- Upright wall across a driverless stacker, between the battery bay and the rear chassis. 20 a year.
- Datum: truck's centre line and the floor.
- In front: bay floor from 60 to 79 mm up; right side plate with its outer face at x = 435; left sill with its outer face at x = -435, up to 321 mm.
- Behind: a floor plate from 60 to 79 mm up; two brackets for a cabinet's frame, at x = ±402 to ±415, 775 to 895 mm up; two rails, inner faces at x = ±384.6, from 60 to 330 mm up; above them two upright stays, up to 655 mm, which take each tilt cylinder's 14.4 kN pull down into the rails; and, welded to the stays' inner faces and to this wall, the cylinders' two lugs, at x = ±356 to ±382, 530 to 765 mm up.
- Battery, 450 kg, top at 951 mm: clamped forwards by M12 bolts at x = ±330, 930 mm up.
- A 4.76 mm battery door closes the left side, flush with the sill, on M6 screws at 360, 630 and 900 mm.
- A ballast cover is held by M6 screws at x = ±250, 352 mm up.
- Cables pass between the ballast (edges at x = ±350) and the rails.
- The battery lid rests on top at 965 mm.

The wall closes the bay, ties the side plate and sill to the rails and holds the battery's clamp bolts. The stays carry the tilt pull, so it can be one flat plate: 12.7 mm S355, laser-cut, tapped and welded in.

The thickness is set by threads. An M12 clamp bolt gets a full diameter of engagement in the plate itself. The left edge also takes the door's M6 screws, with about 3.3 mm of steel on either side of each; those threads are 14 mm deep.

That edge stops at x = -430.24, so the 4.76 mm door ends flush at -435. The right edge runs to 435.

Two upright slots, 34 x 194 mm, pass the cables. They reach from x = 350 to 384, which fills the gap between ballast and rail, and their corners are rounded to 14 mm. The outline and slots have their edges broken by 0.3 mm, because hands reach in here.

The model, in FreeCAD:

```python
"""Rear bulkhead."""

import FreeCAD as App
import Part
from FreeCAD import Vector

STRIP = 4.76
PLATE = 12.7
PITCH = {3: 0.5, 4: 0.7, 5: 0.8, 6: 1, 8: 1.25, 10: 1.5, 12: 1.75, 14: 1.5, 16: 2, 20: 1.5, 22: 1, 40: 1.5}
EDGE_BREAK = 0.3  # on the cut edges that a hand meets


def pair(u, v):
    return [(-u, v), (u, v)]


HALF = 435
UNDERSIDE = 60
BOX_TOP = 965
RAIL_TOP = 330
DUCT_X = 367
DUCT_Z = 190
DUCT = (34, 194)
BATTERY_BOLTS = pair(330, 930)
HATCH_X = STRIP - HALF
HATCH_BOLT_Z = (360, 630, 900)
UPSTAND_BOLTS = pair(250, RAIL_TOP + 22)


def holes(part, d, at):
    """Holes through the plate."""
    for x, z in at:
        part = part.cut(Part.makeCylinder(d / 2, PLATE, Vector(x, 0, z), Vector(0, 1, 0)))
    return part


def blind_taps(part, d, depth, at):
    """Threads into the left edge; the tap drill goes four pitches further."""
    for y, z in at:
        mouth = Vector(HATCH_X, y, z)
        part = part.cut(Part.makeCylinder(d / 2, depth, mouth, Vector(1, 0, 0)))
        drill = round(d - PITCH[d], 1)
        part = part.cut(Part.makeCylinder(drill / 2, depth + 4 * PITCH[d], mouth, Vector(1, 0, 0)))
    return part


def break_edges(part, t, size):
    """Chamfers the outline and the openings on both faces of a sheet of thickness t."""
    return part.makeChamfer(size, [e for e in part.Edges if abs(e.Length - t) > 0.001])


def duct(x, z):
    w, h = DUCT
    solid = Part.makeBox(w, PLATE, h, Vector(x - w / 2, 0, z - h / 2))
    return solid.makeFillet(14, [e for e in solid.Edges if abs(e.Length - PLATE) < 0.001])


def bulkhead():
    """The battery's door is screwed to its left edge."""
    part = Part.makeBox(HALF - HATCH_X, PLATE, BOX_TOP - UNDERSIDE, Vector(HATCH_X, 0, UNDERSIDE))
    for x, z in pair(DUCT_X, DUCT_Z):
        part = part.cut(duct(x, z))
    part = break_edges(part, PLATE, EDGE_BREAK)
    return blind_taps(part, 6, 14, [(PLATE / 2, z) for z in HATCH_BOLT_Z])


part = bulkhead()
part = holes(part, 12, BATTERY_BOLTS)
part = holes(part, 6, UPSTAND_BOLTS)

result = part
Part.show(result)
```
